Owners raise or lower the foot of a car's coil spring with this part, turning it by hook spanner on a damper body threaded M52 x 2, then jamming a 68 mm lock ring against its underside. The spring, 92 mm outside and 67 mm inside, rests on a loose slip washer (81 mm outside, 67 mm inside, 2 mm thick) that lies on the part, and both must stay centred. It carries up to 11.3 kN, works in salt and grit inside a 115 mm space, should be light, and is needed 20,000 times a year.

Light and rust-free points to aluminium: 6061-T6, turned from tube and anodised.

A flange 84 mm across and 5 mm thick carries the slip washer. Above it a 66 mm pilot passes through the washer and 7 mm up into the spring, with 1 mm of play on the diameter, so that neither can wander. If the load sat right at the washer's edge, 7.5 mm out from the pilot, the flange root would see about 98 MPa, against a yield of some 240.

The pilot also gives the thread its length, 14 mm in all. Less the 1.2 mm chamfers at both mouths, nearly six turns carry the load at about 14 MPa on the flanks.

Six notches, 8.5 mm wide and 3.5 mm deep, take the hook spanner. Their 1.6 mm corner radii suit an end mill and avoid sharp corners in a loaded flange.

CAD program (CadQuery, mm):

```python
"""Perch."""

import cadquery as cq
from math import radians, tan

EDGE = 0.5  # chamfer on turned edges
BODY_D, BODY_PITCH, FLANKS = 52, 2, 60  # M52 x 2, the adjusting screw for preload and height
BODY_MINOR = BODY_D - BODY_PITCH
NUT_FLAT = 0.25
THREAD_LEAD = 1.2  # chamfer at its mouths
NOTCHES, NOTCH_W, NOTCH_DEPTH = 6, 8.5, 3.5  # for a hook spanner
NOTCH_ROUND = 1.6
PERCH_D = 84
PERCH_T = 5
PERCH_H = 14
PILOT_D = 66
BODY_TURN = 10
PERCH_TURN = -8


def thread_groove(root, flat, depth, start, end):
    """The adjusting thread's groove, turn by turn; its depth is negative in a nut."""
    mouth, half = root + 2 * depth, flat / 2 + abs(depth) * tan(radians(FLANKS / 2))
    turn = (
        cq.Workplane("XZ")
        .polyline([(root / 2, -flat / 2), (mouth / 2, -half), (mouth / 2, half), (root / 2, flat / 2)])
        .close()
        .sweep(cq.Wire.makeHelix(BODY_PITCH, BODY_PITCH, BODY_D / 2), isFrenet=True)
        .rotate((0, 0, 0), (0, 0, 1), BODY_TURN - PERCH_TURN)
    )
    turns = round((end - start) / BODY_PITCH)
    return cq.Workplane().newObject(
        [turn.val().translate(cq.Vector(0, 0, start + i * BODY_PITCH)) for i in range(turns)]
    )


def nut_groove(start, end):
    return thread_groove(BODY_D, NUT_FLAT, -0.55 * BODY_PITCH, start, end)


def nut_bore(height):
    mouth = BODY_MINOR + 2 * THREAD_LEAD
    return (
        cq.Workplane("XZ")
        .polyline([
            (0, 0),
            (mouth / 2, 0),
            (BODY_MINOR / 2, THREAD_LEAD),
            (BODY_MINOR / 2, height - THREAD_LEAD),
            (mouth / 2, height),
            (0, height),
        ])
        .close()
        .revolve(360, (0, 0, 0), (0, 1, 0))
    )


def notches(d, height):
    return (
        cq.Workplane("XY")
        .polarArray(d / 2, 0, 360, NOTCHES)
        .rect(2 * NOTCH_DEPTH, NOTCH_W)
        .extrude(height)
        .edges("|Z")
        .fillet(NOTCH_ROUND)
    )


pilot = cq.Workplane("XY").circle(PILOT_D / 2).extrude(PERCH_H).faces(">Z").edges().chamfer(EDGE)

result = (
    cq.Workplane("XY")
    .circle(PERCH_D / 2)
    .extrude(PERCH_T)
    .edges("%CIRCLE")
    .chamfer(EDGE)
    .union(pilot)
    .cut(notches(PERCH_D, PERCH_T))
    .cut(nut_bore(PERCH_H))
    .cut(nut_groove(-BODY_PITCH, PERCH_H + BODY_PITCH))
)
```
